- Turns a robot's neck and head, 9 kg, and lets their leads through: eight, of 2 to 5.5 mm, with plugs up to 13 x 5 mm.
- Heights are from the tower's top.
- Bearings: two 6808 (40 x 52 x 7, inner ring 44.2 across), fixed in a ring at -3 to 4 and -32 to -25.
- Ring: floor at 4, in a recess 108 mm wide. An arc slot in it, 7.5 wide and 4 deep at radius 40.5, is there to limit the turn. It runs 171 degrees either way from the robot's front, which is -y.
- Neck: flat foot at 13, with a 34 mm recess 4 deep and four M5 threads on 36 x 56 mm, reached from below.
- Pulley: bore 38, from -38 down to -59, with an M4 set screw at -41.
- Torque 6.5 N m, tilting moment 10 N m.
- The neck must lift off upward for service.
- 15 a year.

The leads set the size here, not the load. A 28 mm bore passes the bundle and its plugs one after another, and still leaves a 6 mm wall inside the 40 mm bearings. At 10 N m that is stressed by about 2 MPa, so 6061 will do.

The shaft is turned, with both journals in one chucking so that they run true. They are 39.98 mm and slide through the bearings. A circlip in a groove under the lower one holds the shaft; without circlip and pulley, the neck lifts out.

On top is a 98 mm flange, 8 mm thick, with a spigot that centres the neck. It runs 1 mm above the ring's floor, so the four M5 screws are countersunk from below. A shoulder of 43.6 mm rests on the inner ring only.

A reamed hole at radius 40.5 takes a 6 mm stop pin, and a flat takes the pulley's set screw.

CAD program (CadQuery, mm):

```python
"""Pan shaft."""

import cadquery as cq

CLEAR = {2.5: 2.9, 3: 3.4, 4: 4.5, 5: 5.5, 6: 6.6, 8: 9}
SINK = 2.24  # ISO 10642 head, in diameters
B6808 = (40, 52, 7, 44.2)
LEAD_IN = 0.3
SLIP = 0.02
DOWEL_PRESS = 0.02
PULLEY_L = 21
RING_FLOOR = 4
RING_LOW = -32
TABLE_D, TABLE_Z, TABLE_TOP, PAN_BORE, PAN_SEAT, PAN_STOP_R, STOP_PIN = 98, 5, 13, 28, 38, 40.5, 6
PAN_PULLEY_Z = -38
FOOT_SCREWS = (36, 56)


def make_pan_shaft_blank():
    """It slides through both bearings, so the neck lifts off once pulley and circlip are off."""
    r, bore, low = (B6808[0] - SLIP) / 2, PAN_BORE / 2, PAN_PULLEY_Z - PULLEY_L
    groove = [(r, RING_LOW - 1.85), (18.75, RING_LOW - 1.85), (18.75, RING_LOW), (r, RING_LOW)]  # DIN 471, 40 x 1.75
    profile = [
        (bore + 1, low),
        (PAN_SEAT / 2 - 0.5, low),
        (PAN_SEAT / 2 - SLIP / 2, low + 0.5),
        (PAN_SEAT / 2 - SLIP / 2, PAN_PULLEY_Z),
        (r - LEAD_IN, PAN_PULLEY_Z),
        (r, PAN_PULLEY_Z + LEAD_IN),
        *groove,
        (r, RING_FLOOR),
        (21.8, RING_FLOOR),
        (21.8, TABLE_Z),
        (TABLE_D / 2, TABLE_Z),
        (TABLE_D / 2, TABLE_TOP - 1),
        (TABLE_D / 2 - 1, TABLE_TOP),
        (17 - SLIP, TABLE_TOP),
        (17 - SLIP, TABLE_TOP + 2.5),
        (16.5, TABLE_TOP + 3),
        (bore + 1, TABLE_TOP + 3),
        (bore, TABLE_TOP + 2),
        (bore, low + 1),
    ]
    return cq.Workplane("XZ").polyline(profile).close().revolve(360, (0, 0), (0, 1))


blank = make_pan_shaft_blank()

# flat for the pulley's set screw
flat = (
    cq.Workplane("XY")
    .box(PAN_SEAT, 2, 7, centered=(True, False, False))
    .translate((0, PAN_SEAT / 2 - 1, PAN_PULLEY_Z - 0.5 - 7))
)

table_underside = cq.Workplane(cq.Plane(origin=(0, 0, TABLE_Z), xDir=(1, 0, 0), normal=(0, 0, -1)))
table_top = cq.Workplane("XY", origin=(0, 0, TABLE_TOP))
pin_hole = STOP_PIN - DOWEL_PRESS

shaft = (
    blank.cut(flat)
    .copyWorkplane(table_underside)
    .rarray(*FOOT_SCREWS, 2, 2)
    .cskHole(CLEAR[5], SINK * 5, 90)
    .copyWorkplane(table_top)
    .pushPoints([(0, -PAN_STOP_R)])
    .cskHole(pin_hole, pin_hole + 2 * LEAD_IN, 90)
)

result = shaft
```
